- Lower case half of a tabletop air pump. The pump draws and releases room air inside it.
- Datum: centre of the seam; y to the back, z up.
- Lid: 160 x 113 mm, 6 mm corners. Its 5.8 mm screw bosses at (±73, ±49.5) end at z -3. Its ribs press on the pump's foam from above, and end 0.5 mm over the cell.
- Pump: along y from -36 to 22, at x 60.5, z -27. Its 24.4 mm motor wears a 31 mm foam sleeve and must not touch the case.
- Cell: 18.6 x 68 mm along y, at x -66, z -32.7.
- Three valve coils, 15 x 20 x 13 mm, at z -35.5: (-20, 17.5) and (-40, 17.5) lie along y, (17.5, -10) along x.
- Two M8 sockets: front wall, x ±20, z -26.5.
- Circuit board: 1.6 mm, under the seam; 12 mm ears enter the back wall at x -35.5 and 2.
- Depth: up to 52 mm, on rubber feet.
- 30,000 a year.

Many parts have to be located, and one injection moulding can do it all from its floor. I use ABS with 3 mm walls, 46 mm deep, and 1° of draft. The ribs are 1.6 mm thick, about half the wall, to limit sink marks.

The pump lies in two cradles cut to 29.4 mm. Together with the lid's ribs above, they squeeze its foam from 3.5 to 2.5 mm, which holds the motor with no hard contact. Two more cradles and end stops keep the cell; low fences stand beside the valve coils.

At the corners, 11 mm pillars rise to the lid's bosses. They are hollow from below, so short screws reach the seam despite the depth. A tongue of 1.2 x 1.5 mm locates the lid, and notches in the back wall take the board's ears.

Six slots of 20 x 2 mm in the floor let the air in and out. Both 8.2 mm socket holes are in the front wall, so a single slide makes them.

CAD program (build123d, mm):

```python
"""Unit base. The origin is on the table under the feet, 48.5 mm below the centre of the seam."""

from build123d import *

DRAFT = 1
FINE_DRAFT = 0.5
PLAY = 0.2  # a side, between mouldings
ALONG_Y = Rot(-90, 0, 0)
TURNED = Rot(0, 0, 180)
UNIT_L, UNIT_W, UNIT_R = 160, 113, 6
UNIT_LOW, UNIT_SEAM, UNIT_TOP = 2.5, 48.5, 57
UNIT_WALL, UNIT_EDGE_R, RIB_T = 3, 4, 1.6
FLOOR_Z = UNIT_LOW + UNIT_WALL
TONGUE_T, TONGUE_H = 1.2, 1.5
PILLARS = [(x, y) for x in (-73, 73) for y in (-49.5, 49.5)]
PILLAR_D, PILLAR_WELL_D, PILLAR_TOP, SCREW_SEAT_Z = 11, 7.6, UNIT_SEAM - 3, UNIT_SEAM - 5
BOSS_D = 5.8
CLEAR_D = 3.2
FEET, FOOT_D, FOOT_THICK = [(x, y) for x in (-58, 58) for y in (-45, 45)], 10, 3
VENTS, VENT_L, VENT_W = [(25, 8 + 5 * k) for k in range(6)], 20, 2
SOCKET_Z, AIR_X, MIRROR_X, SOCKET_HOLE_D = 22, -20, 20, 8.2
TUBE_D = 5
BOARD_T = 1.6
SWITCH_X, USB_X = -35.5, 2
NOTCH_W = 13
EAR_W = 12
PIN_ROOM = 2.2
PUMP = Pos(60.5, -36, 21.5)
CRADLES = (7, 23)
CRADLE_D = 29.4
PUMP_STOP_L, CELL_STOP_L, STOP_GAP = 14, 8, 0.5
TAPE_T = 1
COIL_W = 15
COIL_L = 20
COIL_H = 13
VALVE_L = 10
VALVE_TUBE_L = 15
VALVE_NC = Pos(0, VALVE_L / 2)
VALVE_NO = Pos(0, -VALVE_L / 2 - COIL_L) * TURNED
CROSS = Pos(AIR_X, -10, FLOOR_Z + TAPE_T + COIL_H / 2)
TEE = CROSS * Pos(-TUBE_D - VALVE_TUBE_L, 0)
arm = lambda turn: Rot(0, 0, turn) * Pos(0, TUBE_D / 2)
CROSS_ARMS = {"suction valve": arm(0), "pressure valve": arm(-90), "socket": arm(180), "tee": arm(90)}
TEE_ARMS = {"vent valve": arm(0), "cross": arm(-90), "relief valve": arm(180)}
ARMS = {name: CROSS * place for name, place in CROSS_ARMS.items() if name != "socket"} | {name: TEE * place for name, place in TEE_ARMS.items() if name != "cross"}
TUBE_END = Pos(0, VALVE_TUBE_L) * TURNED
VALVES = {name: ARMS[name] * TUBE_END * port.inverse() for name, port in (("suction valve", VALVE_NO), ("pressure valve", VALVE_NC), ("vent valve", VALVE_NO))}
COIL_PLACES = {name: Pos(0, 0, -CROSS.position.Z) * valve * Pos(0, -(VALVE_L + COIL_L) / 2) for name, valve in VALVES.items()}
FENCES = (("suction valve", -1), ("suction valve", 1), ("pressure valve", -1), ("vent valve", -1))
CELL_D, CELL_L, CELL_RIBS = 18.6, 68, (-22, 22)  # 18650 with its protection board
CELL = Pos(-66, 0, FLOOR_Z + TAPE_T + CELL_D / 2)


def shell_form(way, inset=0):
    """The lid (way 1) or the base (way -1) as a solid; with an inset, the room inside it."""
    depth = UNIT_TOP - UNIT_SEAM if way > 0 else UNIT_SEAM - UNIT_LOW
    seam = Plane.XY.offset(UNIT_SEAM)
    with BuildPart() as form:
        with BuildSketch(seam):
            RectangleRounded(UNIT_L - 2 * inset, UNIT_W - 2 * inset, UNIT_R - inset)
        extrude(amount=way * (depth - inset))
        draft(form.faces().sort_by(Axis.Z)[1:-1], seam, way * DRAFT)
        fillet(form.faces().sort_by(Axis.Z)[-1 if way > 0 else 0].edges(), UNIT_EDGE_R - inset)
    return form.part


def back_notches(height, grow=0):
    """Gaps in the tongue for the switch and the charging plug, over the board's ears."""
    with BuildPart() as notches:
        with BuildSketch(Plane.XY.offset(UNIT_SEAM)):
            with Locations(*[(x, UNIT_W / 2) for x in (SWITCH_X, USB_X)]):
                Rectangle(NOTCH_W + grow, 3 * UNIT_WALL)
        extrude(amount=height, taper=2 * DRAFT)
    return notches.part


def base_outside():
    outer = shell_form(-1)
    with BuildPart() as base:
        add(outer)
        with BuildSketch(Plane.XY.offset(UNIT_LOW)):
            with Locations(*PILLARS):
                Circle(PILLAR_WELL_D / 2)
        extrude(amount=SCREW_SEAT_Z - UNIT_LOW, taper=DRAFT, mode=Mode.SUBTRACT)
        with Locations(*FEET):
            Cylinder(FOOT_D / 2 + 0.3, 2 * FOOT_THICK, mode=Mode.SUBTRACT)
    return base.part


def socket_holes():
    with BuildPart() as holes:
        with Locations(*[(x, -UNIT_W / 2, SOCKET_Z) for x in (AIR_X, MIRROR_X)]):
            Cylinder(SOCKET_HOLE_D / 2, 4 * UNIT_WALL, rotation=(90, 0, 0))
    return holes.part


outer, room, holes, gaps = base_outside(), shell_form(-1, UNIT_WALL), socket_holes(), back_notches(TONGUE_H, 1)
floor, pump, cell = Plane.XY.offset(FLOOR_Z), PUMP.position, CELL.position
with BuildPart() as inside:
    with BuildSketch(floor):
        with Locations(*PILLARS):
            Circle(PILLAR_D / 2)
    extrude(amount=PILLAR_TOP + 1 - FLOOR_Z, taper=DRAFT)
    for centre, places, diameter, top in ((pump, CRADLES, CRADLE_D, pump.Z - 3), (cell, CELL_RIBS, CELL_D + 2 * PLAY, cell.Z - 2)):
        with BuildSketch(floor):
            with Locations(*[(centre.X + (2 if centre.X > 0 else -2), centre.Y + y) for y in places]):
                Rectangle(diameter + 8, RIB_T)
        extrude(amount=top - FLOOR_Z, taper=FINE_DRAFT)
        with Locations(*[Pos(centre) * Pos(0, y) * ALONG_Y for y in places]):
            Cylinder(diameter / 2, 2 * RIB_T, mode=Mode.SUBTRACT)
    with BuildSketch(floor):  # the stop behind the pump's motor
        with Locations((pump.X, pump.Y - STOP_GAP)):
            Rectangle(RIB_T, PUMP_STOP_L, align=(Align.CENTER, Align.MAX))
    extrude(amount=pump.Z - TUBE_D - FLOOR_Z, taper=FINE_DRAFT)
    with BuildSketch(floor):  # stops at the cell's ends, and fences beside the valves' coils
        with Locations(*[(cell.X, way * (CELL_L / 2 + STOP_GAP + CELL_STOP_L / 2)) for way in (-1, 1)]):
            Rectangle(RIB_T, CELL_STOP_L)
        with Locations(*[COIL_PLACES[name] * Pos(way * ((COIL_W + RIB_T) / 2 + PLAY), 0) for name, way in FENCES]):
            Rectangle(RIB_T, COIL_L - 4)
    extrude(amount=COIL_H / 2, taper=FINE_DRAFT)
with BuildPart() as hollow:
    add(room)
    add(inside.part, mode=Mode.SUBTRACT)
with BuildPart() as base:
    add(outer)
    add(hollow.part, mode=Mode.SUBTRACT)
    with BuildSketch(Plane.XY.offset(UNIT_SEAM)):  # the tongue that locates the lid
        for inset, mode in ((UNIT_WALL - TONGUE_T, Mode.ADD), (UNIT_WALL, Mode.SUBTRACT)):
            RectangleRounded(UNIT_L - 2 * inset, UNIT_W - 2 * inset, UNIT_R - inset, mode=mode)
    extrude(amount=TONGUE_H)
    add(gaps, mode=Mode.SUBTRACT)
    with Locations(*[(x, UNIT_W / 2, UNIT_SEAM) for x in (SWITCH_X, USB_X)]):
        Box(NOTCH_W, 3 * UNIT_WALL, 2 * (BOARD_T + 0.3), mode=Mode.SUBTRACT)
    with BuildSketch(Plane.XY.offset(UNIT_SEAM)):  # room for the switch's soldered legs
        with Locations((SWITCH_X, UNIT_W / 2 - UNIT_WALL)):
            Rectangle(EAR_W, UNIT_WALL)
    extrude(amount=-BOARD_T - PIN_ROOM, taper=DRAFT, mode=Mode.SUBTRACT)
    with BuildSketch(Plane.XY.offset(PILLAR_TOP)):  # the lid's bosses centre in these
        with Locations(*PILLARS):
            Circle(BOSS_D / 2 + PLAY)
    extrude(amount=1, taper=-10, mode=Mode.SUBTRACT)
    with Locations(*PILLARS):
        Hole(CLEAR_D / 2)
    with BuildSketch(Plane.XY.offset(UNIT_LOW)):
        with Locations(*VENTS):
            SlotOverall(VENT_L, VENT_W)
    extrude(amount=UNIT_WALL, taper=-DRAFT, mode=Mode.SUBTRACT)
    add(holes, mode=Mode.SUBTRACT)

result = base.part
```
